A brushless motor in an RC servo needs a pinion on its shaft.

- Shaft: 1.2 mm, with a straight knurl 1.28 mm over its ridges, from 1.3 to 2.8 mm above the motor's mounting face.
- Mate: a wheel of 44 teeth, module 0.3, 25°, shift −0.4, at 7.8 mm centres, lying 1.7 to 2.6 mm above the same face.
- Surroundings: a 3.6 mm bore round the pinion, closed 3.0 mm above the face; the motor's nose ends at 1.0 mm.
- Duty: 0.0164 N m at stall, up to about 33,000 rpm, in grease, with frequent reversals.
- It must not slip on the shaft or crack when fitted.
- Quantity: 1,500 a year.

Centres and mate leave 8 teeth: 2 × 7.8 / 0.3 − 44. The +0.4 shift that suits the wheel also keeps the hob from undercutting so few teeth; at 25° they need about 0.29. The tip is 3.12 mm, 0.24 mm clear of the bore round it.

The part is 1.5 mm long, the full length of the knurl, and so overlaps the wheel at both ends.

The weak point is the wall: 1.89 mm at the roots less the bore leaves 0.32 mm a side. A full press over the knurl could split it once hardened. The bore is therefore 1.25 ± 0.011 mm, so only the ridges' tips bite. It is drilled, then sized with a push broach, and kept soft while the teeth of 16MnCr5 are case-hardened. The lower mouth has a 0.1 mm chamfer to start on the shaft.

CAD program (CadQuery, mm):

```python
"""Motor pinion. z = 0 is its lower end, 1.3 mm above the motor's mounting face."""

import math
import cadquery as cq

FINE_BREAK = 0.1
BACKLASH = 0.008


class Gear:
    def __init__(self, module, teeth, shift, addendum, backlash=BACKLASH):
        self.module = module
        self.teeth = teeth
        self.shift = shift
        self.addendum = addendum
        self.backlash = backlash


MOTOR_PINION = Gear(0.3, 8, 0.4, 0.8)
PRESSURE_ANGLE = 25


def tip_d(gear):
    return gear.module * (gear.teeth + 2 * gear.addendum + 2 * gear.shift)


def root_d(gear):
    return gear.module * (gear.teeth - 2.5 + 2 * gear.shift)


MOTOR_PINION_L = 1.5
MOTOR_PINION_BORE = 1.25  # only the ridges' tips bite, as the hardened pinion's wall is thin


def polar(r, degrees):
    return r * math.cos(math.radians(degrees)), r * math.sin(math.radians(degrees))


def flank(gear, radii, backlash):
    """Points of an involute flank, as radius and half the tooth's angle there."""
    angle = math.radians(PRESSURE_ANGLE)
    pitch_r = gear.module * gear.teeth / 2
    base_r = pitch_r * math.cos(angle)
    half = (gear.module * (math.pi / 2 + 2 * gear.shift * math.tan(angle)) - backlash) / 2 / pitch_r + math.tan(angle) - angle
    rolls = [math.acos(min(base_r / r, 1)) for r in radii]
    return [(r, math.degrees(half - math.tan(a) + a)) for r, a in zip(radii, rolls)]


def teeth_plan(gear):
    """A spur gear with one tooth on +X."""
    root, tip, step = root_d(gear) / 2, tip_d(gear) / 2, 360 / gear.teeth
    start = max(root, gear.module * gear.teeth / 2 * math.cos(math.radians(PRESSURE_ANGLE)))
    side = flank(gear, [start, (start + tip) / 2, tip], gear.backlash)
    (_, foot), (middle, middle_a), (_, tip_a) = side
    plan = cq.Workplane("XY").moveTo(*polar(root, -foot))
    for k in range(gear.teeth):
        mid = k * step
        if start > root:
            plan = plan.lineTo(*polar(start, mid - foot))
        plan = (
            plan.threePointArc(polar(middle, mid - middle_a), polar(tip, mid - tip_a))
            .threePointArc(polar(tip, mid), polar(tip, mid + tip_a))
            .threePointArc(polar(middle, mid + middle_a), polar(start, mid + foot))
        )
        if start > root:
            plan = plan.lineTo(*polar(root, mid + foot))
        plan = plan.threePointArc(polar(root, mid + step / 2), polar(root, mid + step - foot))
    return plan.close()


result = (
    teeth_plan(MOTOR_PINION)
    .extrude(MOTOR_PINION_L)
    .faces(">Z")
    .workplane(origin=(0, 0, MOTOR_PINION_L))
    .hole(MOTOR_PINION_BORE)
    # the bore's lower mouth
    .edges(cq.selectors.NearestToPointSelector((0, 0, 0)))
    .chamfer(FINE_BREAK)
)
```
